- Closes a drone's removable battery case for good, over a lithium cell and its charging board.
- Datum: middle of the case's front face, at the seam with the tray below. x to the left, y rearward, z up.
- Tray: ABS, 36.6 wide, 73.3 long, walls 0.95.
- Above the pack, the bay's ceiling is at z 7.8, and the pack must slide under it.
- Cell: top at z 5.35, from y 17.5 rearward; it needs 1 mm to swell.
- Board: top at z -1.6. The cell's two bare tabs land on it at x ±4, y 13.3, and must never touch each other. The cell must not slide onto the board.
- Openings shared with the tray: power socket in front, up to z 3; USB-C on the left at y 8.4, z 0.
- A charge lamp on the board, at x 8.5, y 3.4, must be visible.
- Yearly need: 100,000.

Height is the tight dimension. Between the swollen cell at z 6.35 and the bay's ceiling at 7.8 there is 1.45 mm for roof and sliding room. A roof 0.95 mm thick with its top at 7.5 leaves 0.3 mm to slide and 1.2 mm for the cell to swell.

The lid is ABS like the tray, so that the two can be welded ultrasonically and nobody opens the case. Three pairs of tongues, at front, sides and tail, reach 1 mm past the seam and hold it in line during welding. With a flat rim the weld would be patchy and could open over the cell, so a triangular ridge along the rim's middle starts the melt. It is 0.3 mm high and 0.6 mm wide at its foot, and broken only at the openings. The tray's rim stays flat. The lid's rim stands back 0.1 mm from the seam: the press stops once the lid has sunk by 0.2 mm, and the ridge's melt, 0.1 mm² in section, then fills this gap across the 0.95 mm wall. So the roof's top ends at 7.5.

A 1 mm rib hangs from the roof between the two tabs and stops 0.15 mm above the board. It keeps the tabs apart, and its rear end, 0.5 mm ahead of the cell, stops the cell from sliding forward. A 1.5 mm hole shows the lamp. Long top edges are rounded and the nose is chamfered for entry. Everything inside points down to the seam, so the injection mould simply opens there.

The model, in CadQuery:

```python
"""Battery lid, drawn in the aircraft's coordinates: the brief's datum lies at x 0, y -23, z 21."""

import math
import cadquery as cq

CORNER_R = 0.5
MAIN_T = 1
TAB_Y = -9.7
PACK_HALF, PACK_FRONT, PACK_Z, PACK_SEAM, PACK_WALL = 18.3, -23, (13.1, 28.5), 21, 0.95
PACK_NOSE = (1, 1.7)
PACK_BEVEL = (0.9, 0.5)
PACK_PLAN = [(PACK_HALF - PACK_NOSE[0], PACK_FRONT), (PACK_HALF, PACK_FRONT + PACK_NOSE[1]), (PACK_HALF, 46), (9.5, 50.3)]
CELL = (34, 50, 12)
CELL_Y = 19.5
CHARGE_LAMP = (8.5, -19.6)
PACK_BOARD_Y = -14.6
PACK_BOARD_Z = 18.4
USB_C = (9.3, 3.6)  # window for a USB-C receptacle, 8.94 x 3.26
SOCKET = (13, 6, 4.4)
WELD_RIDGE, WELD_GAP = (0.6, 0.05, 0.3), 0.1  # width at foot and tip, and height; how far the rim stands back for the melt


def slope(degrees):
    return math.tan(math.radians(degrees))


def both(half):
    """A symmetric outline from its +x half."""
    return [*half, *((-x, v) for x, v in reversed(half))]


def inset(points, by):
    """A clockwise outline moved inward, with mitred corners."""
    out = []
    for a, b, c in zip([points[-1], *points], points, [*points[1:], points[0]]):
        n, m = (cq.Vector(q[1] - p[1], p[0] - q[0]).normalized() for p, q in ((a, b), (b, c)))
        move = (n + m) * (by / (1 + n.dot(m)))
        out.append((b[0] + move.x, b[1] + move.y))
    return out


def prism(outline, start, end, taper):
    """A clockwise outline drawn along z, that narrows by taper on its way."""
    return (
        cq.Workplane("XY", origin=(0, 0, start))
        .polyline(outline).close()
        .workplane(offset=end - start)
        .polyline(inset(outline, taper)).close()
        .loft(ruled=True)
    )


def rib(x0, x1, y0, y1, start, end, draft=0.7):
    """A block that is as given at its end and grows by its draft toward its start."""
    return prism([(x0, y0), (x0, y1), (x1, y1), (x1, y0)], end, start, -abs(end - start) * slope(draft))


def pack_skin(end):
    """The case from its seam to its roof."""
    long, deep = PACK_BEVEL
    bevel = (
        cq.Workplane("YZ")
        .polyline([(PACK_FRONT - long, end - 2 * deep), (PACK_FRONT + 2 * long, end + deep), (PACK_FRONT - long, end + deep)])
        .close()
        .extrude(30, both=True)
    )
    return (
        prism(both(PACK_PLAN[::-1]), PACK_SEAM, end, 0.1)
        .faces(">Z").edges("<X or >X").fillet(CORNER_R + PACK_WALL)
        .cut(bevel)
    )


def pack_room(end):
    plan = inset(both(PACK_PLAN[::-1]), PACK_WALL)
    return prism(plan, PACK_SEAM - 1, end - PACK_WALL, 0.1).edges("not <Z").fillet(CORNER_R)


def usb_window():
    return cq.Workplane("YZ", origin=(PACK_HALF - 1.4, PACK_BOARD_Y, PACK_SEAM)).rect(*USB_C).extrude(2.4)


def socket_window():
    return (
        cq.Workplane("XZ", origin=(0, PACK_FRONT + 1.4, PACK_BOARD_Z + MAIN_T + SOCKET[2] / 2))
        .rect(SOCKET[0] + 0.4, SOCKET[2] + 0.4)
        .extrude(2.4)
    )


def weld_ridge():
    """Runs along the middle of the rim and melts first, on the tray's flat rim."""
    (foot, tip, high), top = WELD_RIDGE, PACK_SEAM + WELD_GAP
    middle = inset(both(PACK_PLAN[::-1]), PACK_WALL / 2)
    outer, inner = (prism(inset(middle, -way * foot / 2), top, top - high, way * (foot - tip) / 2) for way in (1, -1))
    return outer.cut(inner)


roof = PACK_Z[1] - PACK_WALL
edge, front, tail = PACK_HALF - PACK_WALL - 0.1, PACK_FRONT + PACK_WALL + 0.1, PACK_PLAN[-1][1] - PACK_WALL - 0.6

lid = pack_skin(PACK_Z[1]).cut(pack_room(PACK_Z[1]))

# room for the melt
lid = lid.cut(cq.Workplane("XY", origin=(0, -30, PACK_SEAM - 1)).box(60, 90, 1 + WELD_GAP, centered=(True, False, False)))

# tongues that locate it in the tray
for x0, x1, y0, y1, dx, dy in ((12, 13, front, front + 1.2, 0, -0.5), (5, 6, tail - 1.2, tail, 0, 0.9), (edge - 1.2, edge, -8.2, -7.2, 0.5, 0)):
    tongue = rib(x0, x1, y0, y1, roof + 0.1, PACK_SEAM - 1, 0.5).union(
        rib(x0 + dx + 0.05, x1 + dx - 0.05, y0 + dy + 0.05, y1 + dy - 0.05, roof + 0.1, PACK_SEAM + WELD_GAP, 0.5)
    )
    lid = lid.union(tongue).union(tongue.mirror("YZ"))

lid = lid.union(weld_ridge())  # the openings below break it

# parts the cell's two tabs, and keeps the cell off the board
lid = lid.union(rib(-0.5, 0.5, TAB_Y - 2.5, CELL_Y - CELL[1] / 2 - 0.5, roof + 0.1, PACK_BOARD_Z + MAIN_T + 0.15))

lamp = cq.Workplane("XY", origin=(*CHARGE_LAMP, roof - 0.1)).circle(1.5 / 2).extrude(PACK_WALL + 0.2)
lid = lid.cut(usb_window()).cut(socket_window()).cut(lamp)

result = lid
```
